While its breaker is on, a starter unit must hold the cabinet door shut against 100 N. Design the lever that does it. Origin: its pivot; x right, y up, depth behind the guard plate.

- Pivot: 5 mm shoulder, 2.9 mm long, directly behind the guard.
- Slider: its plate lies 0.2 to 1.7 mm deep and reaches up to y −25 under the pivot; left of x −6 it runs up past the pivot, to y 18. Its 4 mm peg, down to 7.8 mm deep, is at x 1, y −67 when off. It rises 29.4 mm to on and drops 2.4 mm to reset. Off must draw the lever in by 3°.
- Guide: a slot in the guard's flange, x 12 to 14, y −89 to −26. Its front edge is 5.15 mm deep; a support lies behind the lever at 8.25 mm, x −6.5 to 9, y −77 to −59.
- Spring: 4.1 mm bore, pushing up at x 13, y −75, 6.8 mm deep.
- Door: with the breaker on, bears forward on the lever at x 43 to 46, y −72 to −60; with it off, must be free. Its release screw must be able to push the lever in with the breaker on.

3,000 a year.

The lever hangs from the pivot and reaches out through the guide slot to the door. Near the pivot it lies close behind the guard, but lower down the slider is in the way. A joggle between y −22 and −9 therefore sets it 5.35 mm back, above the highest point that the slider reaches there.

The peg runs in a window. The window's left edge is straight near off and then slopes away, so the spring can swing the lever out 3° as the breaker goes on. At the door that is about 68 × sin 3° = 3.6 mm. Spare width on the right of the peg lets the release screw push the lever in.

The arm to the door is 13 mm wide and 2.5 mm thick. With 100 N at its far end, 28.7 mm from the wider plate in the guide, it sees 100 × 28.7 / (13 × 2.5² / 6) = 212 MPa. Plain DC01 could yield, so it is S355, laser-cut, bent and zinc-plated. Below the peg's window only 2.6 mm of plate is left, and its strength there is to be tested. Bends have a 4 mm inner radius. A small spigot keeps the spring in place.

The part in CadQuery (millimetres):

```python
"""Door catch. A joggled lever, sprung outward to hold the door shut while the breaker is on.

Drawn as it lies with the breaker off. The brief's origin is at x 24, y 53, z 100.6 here, and its depth runs toward -Z.
"""

import math
import cadquery as cq

THIN = 1.5
PLAY = 0.2
YOKE_AT = (0, 36)
THROW = 13
RESET = 2
RIVET_SHOULDER = 5
OPERATOR_X = (-26, 38)
GUARD_T = 2
GUARD_Z = 100.6
FLANGE_X = OPERATOR_X[1] - GUARD_T / 2
SIDE_SLOT_Z = (90.7, 96.9)
SLIDER_Z = GUARD_Z - PLAY - THIN
SLIDER_ARM = SLIDER_Z + THIN / 2 - YOKE_AT[1]
SLIDER_TRAVEL = 2 * SLIDER_ARM * math.tan(math.radians(THROW))
RESET_TRAVEL = SLIDER_ARM * math.tan(math.radians(THROW + RESET)) - SLIDER_TRAVEL / 2
CAM_PEG, CAM_PEG_D, CAM_DWELL, CAM_RAMP, CATCH_SWING = (25, -14), 4, 3, 10, 3  # the slider draws the door catch in as it goes to off
CATCH_AT, CATCH_Z, CATCH_EDGE_Y = (24, 53), sum(SIDE_SLOT_Z) / 2, 23
CATCH_T, CATCH_BEND, CATCH_LEFT, CATCH_EYE, CATCH_JOGGLE = 2.5, 4, 17, 5.5, (31, 44)  # bears a pull of 100 N on the door
CATCH_TAB_Y, CATCH_CREASE, CATCH_TAB, CATCH_LEAN = (-22, -9), 55, 12, 12
SPIGOT_HALF, SPIGOT_L = 1.4, 2.5  # stands in the upper end of the lever's spring


def outline(*corners):
    """A polygon; a corner (u, v, radius) is rounded."""
    points = [corner[:2] for corner in corners]
    sketch = cq.Sketch().polygon(points + points[:1])
    for u, v, *radius in corners:
        if radius:
            sketch = sketch.reset().vertices(cq.selectors.NearestToPointSelector((u, v, 0))).fillet(radius[0])
    return sketch.reset()


def turned(point, angle, about=(0, 0)):
    u, v, a = point[0] - about[0], point[1] - about[1], math.radians(angle)
    return about[0] + u * math.cos(a) - v * math.sin(a), about[1] + u * math.sin(a) + v * math.cos(a)


def cam_window():
    """Its left edge bears on the slider's peg; the room at the right lets the door's release screw push the catch in with the breaker on."""
    x, y = CAM_PEG
    left, right, low, high = x - CAM_PEG_D / 2, x + CAM_PEG_D / 2 + 1, y - RESET_TRAVEL - CAM_DWELL, y + SLIDER_TRAVEL + CAM_DWELL
    swung_out = [(*turned((left, v), -CATCH_SWING, CATCH_AT), 1) for v in (y + CAM_DWELL + CAM_RAMP, high)]
    return outline((left, low, 1), (left, y + CAM_DWELL, 5), *swung_out, (right, high, 1), (right, low, 1))


(x, y), (low, high), (foot, knee), edge, eye = CATCH_AT, CATCH_TAB_Y, CATCH_JOGGLE, OPERATOR_X[1], CATCH_EYE
half = CATCH_T / 2
raised, crease = GUARD_Z - PLAY - half, (CATCH_CREASE, CATCH_Z)
inner, outer = CATCH_BEND, CATCH_BEND + CATCH_T

# the joggled arm, with the eye at its end
mitre = half * math.tan(math.atan2(raised - CATCH_Z, knee - foot) / 2)
arm_section = outline(
    (CATCH_EDGE_Y, CATCH_Z - half),
    (foot + mitre, CATCH_Z - half, outer),
    (knee + mitre, raised - half, inner),
    (y + eye, raised - half),
    (y + eye, raised + half),
    (knee - mitre, raised + half, outer),
    (foot - mitre, CATCH_Z + half, inner),
    (CATCH_EDGE_Y, CATCH_Z + half),
)
arm = (
    cq.Workplane("YZ", origin=(x - eye, 0, 0))
    .placeSketch(arm_section)
    .extrude(2 * eye)
    .edges("|Z and >Y")
    .fillet(eye - 1)
)

plate = (
    cq.Workplane("XY")
    .box(edge - CATCH_LEFT, CATCH_EDGE_Y - low, CATCH_T, centered=(False, False, True))
    .edges("|Z")
    .fillet(3)
    .translate((CATCH_LEFT, low, CATCH_Z))
)

# the leaning tab
mitre = half * math.tan(math.radians(CATCH_LEAN) / 2)
tab_section = outline(
    (x, CATCH_Z - half),
    (CATCH_CREASE + mitre, CATCH_Z - half, outer),
    turned((CATCH_CREASE + CATCH_TAB, CATCH_Z - half), CATCH_LEAN, crease),
    turned((CATCH_CREASE + CATCH_TAB, CATCH_Z + half), CATCH_LEAN, crease),
    (CATCH_CREASE - mitre, CATCH_Z + half, inner),
    (x, CATCH_Z + half),
)
tab = (
    cq.Workplane("XZ", origin=(0, high, 0))
    .placeSketch(tab_section)
    .extrude(high - low)
    .edges(">>X[-2]")
    .fillet(1.5)
)

spigot = (
    cq.Workplane("XY")
    .box(2 * SPIGOT_HALF, 2 * SPIGOT_L, CATCH_T)
    .edges("|Z")
    .fillet(1)
    .translate((FLANGE_X, low, CATCH_Z))
)

window = cq.Workplane("XY", origin=(0, 0, CATCH_Z)).placeSketch(cam_window()).extrude(CATCH_T, both=True)
rivet_hole = cq.Workplane("XY", origin=(x, y, CATCH_Z)).circle((RIVET_SHOULDER + PLAY) / 2).extrude(GUARD_Z - CATCH_Z)

result = arm.union(plate).union(tab).union(spigot).cut(window).cut(rivet_hole)
```
